Each lift motor of a drone stands on a flat plate over a 16 mm carbon boom, gripped by two split clamps 44 mm apart along the boom; this is the half between boom and plate, eight to an aircraft and sixteen a year. With the boom's axis as datum, the plate's underside is 11 mm up, two M2.5 bolts pass down 11 mm to either side into the other half, and that half begins 0.4 mm below the axis. A motor gives up to 30 N of lift and 0.54 N m about the vertical, or 12 N sideways at each clamp, and it runs warm, yet the grip must not slacken.

The grip depends on bolt tension, and plastic would creep beside a warm motor, so the clamp is 6061-T6. At sixteen a year it is milled to outline from stock, 6 mm thick, and drilled across.

The jaw has an 8 mm radius, the boom's own. It starts 0.4 mm above the axis, so 0.8 mm stays open between the halves and the bolts close on the tube before the halves meet. Over the tube 3 mm of metal is left up to the flat top that carries the plate.

The width is 28 mm. Each 2.9 mm bolt hole then lies midway between the jaw and the outer edge, with 1.55 mm of metal on either side. The outer corners are rounded to 1 mm.

The model, in build123d:

```python
"""Upper clamp. The boom's axis is z, and +y points up to the motor plate."""

from build123d import *

SIDES = (1, -1)  # either side of the boom
BOOM_D = 16
CLAMP_W = 28
CLAMP_T = 6
CLAMP_H = 11
CLAMP_GAP = 0.4
CLAMP_BOLT = (11, 22)
CLAMP_HOLE_D = 2.9


def clamp_outline(height):
    with BuildSketch() as outline:
        with Locations((0, (height + CLAMP_GAP) / 2)):
            RectangleRounded(CLAMP_W, height - CLAMP_GAP, 1)
        Circle(BOOM_D / 2, mode=Mode.SUBTRACT)
    return outline.sketch


with BuildPart() as clamp:
    extrude(clamp_outline(CLAMP_H), amount=CLAMP_T / 2, both=True)
    with Locations([(s * CLAMP_BOLT[0], 0, 0) for s in SIDES]):
        Cylinder(CLAMP_HOLE_D / 2, 3 * CLAMP_H, rotation=(90, 0, 0), mode=Mode.SUBTRACT)

result = clamp.part
```
